A robot's turret must turn 188° each way from centre and then be stopped. Design the swinging catch that does it.

It hangs on a fixed 20 mm pin, 158 mm from the turret's axis; measure from that pin. Its slot is 27 mm wide, with a flat roof 7.9 mm below the pin's centre on both sides; within 46 mm of the pin it is 21 mm above. A fixed upright post, 40 mm across its urethane sleeve, travels underneath on the same 158 mm radius. The post's top is 39 mm below the pin, the deck 87 mm below.

At the stop the post has gone 22 mm past the pin, so its leading side is 42 mm beyond it. It then pushes with 15.5 kN, 48 mm below the pin. The catch must work from both directions and return unaided; the robot always stands upright. Paint mist is about. 1,500 a year.

The post has to pass under the pin and then be held, from either side. So the catch is a symmetrical pendulum with two horns. The post swings it until the outer edge of one horn lies flat on the roof, 72 to 79 mm from the pin; the other horn then stands upright at 42 mm and blocks the post. Most of the metal is below the pin, so it drops back by itself.

The roof must balance 15.5 kN × 48 mm, about 10 kN at 75 mm. Together they load the pin with √(15.5² + 10²) = 18 kN. Over a bore of 20 by 26 mm that is 35 MPa.

It is milled from an S355 block 26 mm thick, which leaves 0.5 mm on each side in the slot. No point is more than 84 mm from the pin, so it clears the deck by 3 mm at any swing. The bore has 0.1 mm of play for grease, and paint protects the rest.

The model, in CadQuery:

```python
"""J1 dog."""

import math
import cadquery as cq


def polar(r, angle, centre=(0, 0)):
    return centre[0] + r * math.cos(math.radians(angle)), centre[1] + r * math.sin(math.radians(angle))


def swung(corners, angle):
    """The same corners, turned about the origin."""
    return [(*polar(math.hypot(u, v), math.degrees(math.atan2(v, u)) + angle), *r) for u, v, *r in corners]


TRAVEL = ((-185, 185), (-100, 160), (-215, 85), (-200, 200), (-140, 140), (-270, 270))
OVERRUN = 3  # from each end of J1, J2 and J3 to the buffer
LEAD_IN = 0.5
J1_STOP_R = 158
J1_BUFFER = (28, 40, 48)
DOG_T = 26
DOG_HUB = 19
DOG_SWING = 60
DOG_REACH = J1_STOP_R * math.sin(math.radians(TRAVEL[0][1] + OVERRUN - 180)) + J1_BUFFER[1] / 2
DOG_HORN = swung([(DOG_REACH, -35, 9), (DOG_REACH, -57, 6), (*polar(13, 2 * DOG_SWING - 180, (DOG_REACH, -57)), 3)], -DOG_SWING)  # throat, heel and tip, swung back from where they hold the post
DOG_SIDE = [(-DOG_HUB - 3, DOG_HUB, DOG_HUB - 2), *DOG_HORN]
DOG = [*DOG_SIDE, (0, -82, 40), *[(-u, v, r) for u, v, r in DOG_SIDE[::-1]]]
DOG_PIN = (20, 60)
DOG_BORE = DOG_PIN[0] + 0.1  # greased

dog = cq.Workplane("YZ").polyline([(u, v) for u, v, r in DOG]).close().extrude(DOG_T / 2, both=True)
for u, v, r in DOG:
    dog = dog.edges(cq.selectors.NearestToPointSelector((0, u, v))).fillet(r)

# pivot
dog = dog.faces("<X").workplane(origin=(-DOG_T / 2, 0, 0)).hole(DOG_BORE)
dog = dog.faces("<X").edges(cq.selectors.NearestToPointSelector((-DOG_T / 2, 0, 0))).chamfer(LEAD_IN)

result = dog
```
